An inspection head on a robot needs a spacer between its mounting adapter and the barrel that holds the camera, open enough for fingers to reach the camera's two plugs and lead their cables out sideways. With the adapter's face as z = 0 and the camera below, the adapter has a 31.5 mm pilot 2 mm long, four M6 × 35 screws on a 50 mm circle at 45° to the x axis, with 10 mm heads, 12 mm in the adapter and 6 to 8 mm in thread, and a 6 mm dowel at 25 mm on +y; the barrel's rim is at z = -58, with a 70 mm bore 14 mm deep and radial M3 screws at 10°, 90° and 170° at z = -65. About 1.7 kg hangs below, centred at z = -175, and weighs six times as much at a hard stop; it works indoors, and 600 are needed a year.

This is a short tube with a thick top, so at 600 a year I turn it from 6061-T6 and mill the windows. The top is 16 mm thick, which leaves the M6 screws 35 - 12 - 16 = 7 mm of thread. Its 31.5 mm hole takes the pilot, and the dowel hole sets the angle.

The bore is 62 mm. The screw heads reach 30 mm from the axis, so they just fit, and they are turned from below before the barrel goes on. The wall is nearly 4 mm, enough to tap the three M3 threads straight into it.

Two windows, 38 mm wide and 41 mm high with 3.5 mm corners, face +y and -y. They leave two broad struts. A hard stop bends these with 1.7 × 9.81 × 6 × 0.158 = 16 Nm, only about 3 MPa.

The lower 14 mm plugs into the barrel at 69.86 mm diameter. A 75 mm rim, 13 mm high, runs round the top.

CAD program (FreeCAD, mm):

```python
"""Camera cage."""

import math
import FreeCAD as App
import Part
from FreeCAD import Vector

CLEARANCE = {2: 2.4, 3: 3.4, 4: 4.5, 6: 6.6}
TOOL_PCD = 50
TOOL_RECESS = 31.5
TOOL_DOWEL = 6
CAGE_D, CAGE_BORE, CAGE_TOP, CAGE_LENGTH, CAGE_WINDOW, CAGE_PLUG = 70, 62, 16, 58, 38, 14
CAGE_RIM_D, CAGE_RIM = 75, 13
CAGE_PLAY = 0.14
BARREL_D = 77


def polar(r, degrees, z=0.0):
    return Vector(r * math.cos(math.radians(degrees)), r * math.sin(math.radians(degrees)), z)


def spread(count, start=None):
    """Evenly spaced angles, by default half a step off X."""
    return [(180 / count if start is None else start) + 360 * k / count for k in range(count)]


def broken(*corners):
    """A closed (r, z) profile; a corner's third number is its chamfer."""
    points = []
    for k, (r, z, *size) in enumerate(corners):
        for other in (corners[k - 1], corners[(k + 1) % len(corners)]) if size else ():
            share = size[0] / math.dist((r, z), other[:2])
            points.append((r + (other[0] - r) * share, z + (other[1] - z) * share))
        if not size:
            points.append((r, z))
    return points


def turned(profile):
    """The solid of an (r, z) profile, revolved about Z."""
    points = [Vector(r, 0, z) for r, z in profile]
    face = Part.Face(Part.makePolygon(points + points[:1]))
    return face.revolve(Vector(0, 0, 0), Vector(0, 0, 1), 360)


def holes(d, depth, places):
    """Holes that run inward from each place, a point and its outward direction."""
    return [Part.makeCylinder(d / 2, depth, point, outward * -1) for point, outward in places]


def radial(r, degrees, z):
    """A place on a cylinder, facing outward."""
    return polar(r, degrees, z), polar(1, degrees)


DOWEL_PLACE = (Vector(0, TOOL_PCD / 2, 0), Vector(0, 0, 1))


def tool_holes(depth):
    screws = [(polar(TOOL_PCD / 2, a), Vector(0, 0, 1)) for a in spread(4)]
    return [*holes(CLEARANCE[6], depth, screws), *holes(TOOL_DOWEL, depth, [DOWEL_PLACE])]


def cage_profile():
    end, fit = -CAGE_LENGTH - CAGE_PLUG, (CAGE_D - CAGE_PLAY) / 2
    return broken((TOOL_RECESS / 2, 0, 0.5), (CAGE_RIM_D / 2, 0, 0.5), (CAGE_RIM_D / 2, -CAGE_RIM, 0.5), (fit, -CAGE_RIM),
                  (fit, end, 0.5), (CAGE_BORE / 2, end, 0.5), (CAGE_BORE / 2, -CAGE_TOP), (TOOL_RECESS / 2, -CAGE_TOP))


CAGE_SCREWS = [radial(BARREL_D / 2 - 0.3, a, -CAGE_LENGTH - CAGE_PLUG / 2) for a in (10, 90, 170)]


def cage_window():
    box = Part.makeBox(CAGE_WINDOW, 2 * CAGE_D, CAGE_LENGTH - CAGE_TOP - 1,
                       Vector(-CAGE_WINDOW / 2, -CAGE_D, -CAGE_LENGTH))
    return box.makeFillet(3.5, [e for e in box.Edges if e.BoundBox.YLength > CAGE_D])


result = turned(cage_profile())
result = result.cut(tool_holes(CAGE_TOP))
result = result.cut(cage_window())
result = result.cut(holes(3, 10, CAGE_SCREWS))

Part.show(result)
```
